A drone's folding arm turns on a fixed plastic post, and this piece keeps it there; with four in each aircraft, 400,000 are needed a year. Taking the middle of the post's end as datum, the end is 7.7 mm across with a 0.3 mm chamfer, has two holes for 1.4 mm self-tapping screws with 2.7 mm heads at 2.4 mm to either side, and a wire slot 1.8 mm wide that runs from 2.3 mm on the arm's side out through the opposite side; three 1 mm wires come from the arm over the retainer and dip into that slot. The arm's eye, which turns by up to 120°, has a pocket 11 mm across and 2.3 mm deep, whose floor lies 0.03 mm below the datum round a 7.8 mm bore, and an inward knock on the landing leg tries to tip the arm off with 0.24 N·m, lifting the eye hardest 32° round from one screw, on the side away from the arm.

The piece is a washer that must slide, stay stiff and let wires through. Acetal slides well on the plastic eye without grease, and a flat disc moulds simply.

At 10.5 mm across it clears the 11 mm pocket and overlaps the eye's floor by 1.3 mm, except at its notch and flat. The tipping moment, shared with the far side of the hinge about 10 mm away, lifts the rim with some 24 N. The post can't hold the disc down, so it bends at the nearer screw's head: over 2.1 mm of overhang and 5 mm of rim, a thickness of 1.2 mm sees about 42 MPa, inside the 60 MPa or so at which acetal yields.

A 1.8 mm notch runs from the arm's side to 0.9 mm past the centre. Over the post's slot it leaves a window 3.2 mm long for the three wires. Two 1.6 mm holes clear the screws. Opposite the notch, a flat 0.5 mm deep takes the gate, so its stub can't rub on the turning eye.

The part in build123d (millimetres):

```python
"""Hinge retainer. A stiff disc with a wire notch; with the collar at the post's foot it takes the arm's tipping moment."""

from typing import NamedTuple
from build123d import *

GATE_ROOM = 0.5  # left free over a gate that a piece moves past, for its vestige


class Screw(NamedTuple):
    d: float
    pilot: float
    clear: float
    head: float  # the counterbore
    boss: float


SMALL = Screw(1.4, 1.1, 1.6, 3.0, 3.2)
POST_SLOT = 1.8
POST_SCREW = 2.4
RETAINER_D = 10.5
RETAINER_T = 1.2

with BuildPart() as disc:
    with BuildSketch():
        Circle(RETAINER_D / 2)
        with Locations((RETAINER_D / 2, 0)):
            SlotCenterToCenter(RETAINER_D, POST_SLOT, mode=Mode.SUBTRACT)
        with Locations((0, POST_SCREW), (0, -POST_SCREW)):
            Circle(SMALL.clear / 2, mode=Mode.SUBTRACT)
        # a flat keeps the gate's vestige clear of the eye
        with Locations((-RETAINER_D / 2, 0)):
            Rectangle(2 * GATE_ROOM, RETAINER_D, mode=Mode.SUBTRACT)
    extrude(amount=RETAINER_T)

result = disc.part
```
